On the drive shaft of a belt axis, pulley, bearings and the parts between them are clamped into one stack by a screw in the shaft's end. This part sets the distance from the pulley to the bearing on the gearbox side.

Along the shaft, from the pulley's middle:
- pulley hub face at 19 mm, hub 48 mm diameter;
- inner ring of a 6005 bearing at 30 mm, about 32 mm outside; the outer ring must stay free;
- shaft seat of 25.01 mm diameter, over which the part is slid by hand;
- fixed housing bore of 42 mm around it.

The clamping force is about 3 kN, and the part turns with the shaft at up to 600 rpm. 200 are needed a year.

The neighbours settle the length: 30 − 19 = 11 mm. What is left to choose is the wall.

The outside is 29 mm, which bears on the inner ring and stays 1.5 mm inside its edge, well away from the outer ring. The bore is 25.05 mm, so the ring slides over the ground seat without marking it. Inside their 0.3 mm chamfers the end faces have about 117 mm². The inner ring's own corner of 0.6 mm leaves about 94 mm² of that in contact at the bearing, so 3 kN presses there with 32 MPa, which is little for steel. A thicker wall would gain nothing.

What matters is that both faces are square to the bore; otherwise the clamped stack would bend the shaft. Turning from bar gives that. I use free-cutting steel 11SMnPb30, blackened.

The part in build123d (millimetres):

```python
"""Pulley spacer. z = 0 is its face on the pulley hub, 19 mm from the pulley's middle; +z points toward the bearing."""

from build123d import *

EDGE = 0.3
SLIP = 0.04  # play of spigots, and of rings that slide onto a shaft
HUB_Y = 19
DRIVE_BEARING = SHAFT_D, BORE_D, BEARING_W = 20, 42, 12  # 6004 on the far side; it floats in its bore
FIXED_BEARING = FIXED_D, FIXED_BORE, _ = 25, 47, BEARING_W  # 6005 on the gearbox side, between the block's shoulder and the housing's spigot
SEAT_D, FIXED_SEAT_D = SHAFT_D + 0.01, FIXED_D + 0.01  # m5, tight in the inner rings
BEARING_Y = 30
SPACER_L, SPACER_D, PULLEY_SPACER_D = BEARING_Y - HUB_Y, 27, 29
WASHER_D, WASHER_T = 25, 3
IDLER_BEARING = AXLE_D, IDLER_BORE, IDLER_BEARING_W = 17, 35, 10  # 6003
IDLER_RIB_L = 12
IDLER_SLEEVE_D = 22
ROLLER_D = 12
ROLLER_L = 58
PIN_D = 4
CLEAR = {3: 3.4, 4: 4.5, 5: 5.5, 6: 6.6}


def outline(points):
    """A face inside the corners (x, y) or (x, y, radius)."""
    with BuildSketch() as sketch:
        with BuildLine():
            FilletPolyline(*[p[:2] for p in points], radius=[p[2] if len(p) > 2 else 0 for p in points], close=True)
        make_face()
    face = sketch.face()
    return face if face.normal_at().Z > 0 else -face


def turned(profile):
    """Revolves (radius, z) corners about Z."""
    revolve(Plane.XZ * outline(profile), Axis.Z)


def sleeve(bore, d, length, edge=EDGE):
    a, b = bore / 2, d / 2
    return [(a + edge, 0), (b - edge, 0), (b, edge), (b, length - edge), (b - edge, length), (a + edge, length), (a, length - edge), (a, edge)]


RINGS = {"drive spacer": (SEAT_D + SLIP, SPACER_D, SPACER_L), "pulley spacer": (FIXED_SEAT_D + SLIP, PULLEY_SPACER_D, SPACER_L),
         "end washer": (CLEAR[6], WASHER_D, WASHER_T), "strip roller": (PIN_D + 0.2, ROLLER_D, ROLLER_L),
         "idler sleeve": (AXLE_D + 0.2, IDLER_SLEEVE_D, IDLER_RIB_L)}  # bore, outside, length
name = "pulley spacer"

with BuildPart() as ring:
    turned(sleeve(*RINGS[name]))

result = ring.part
```
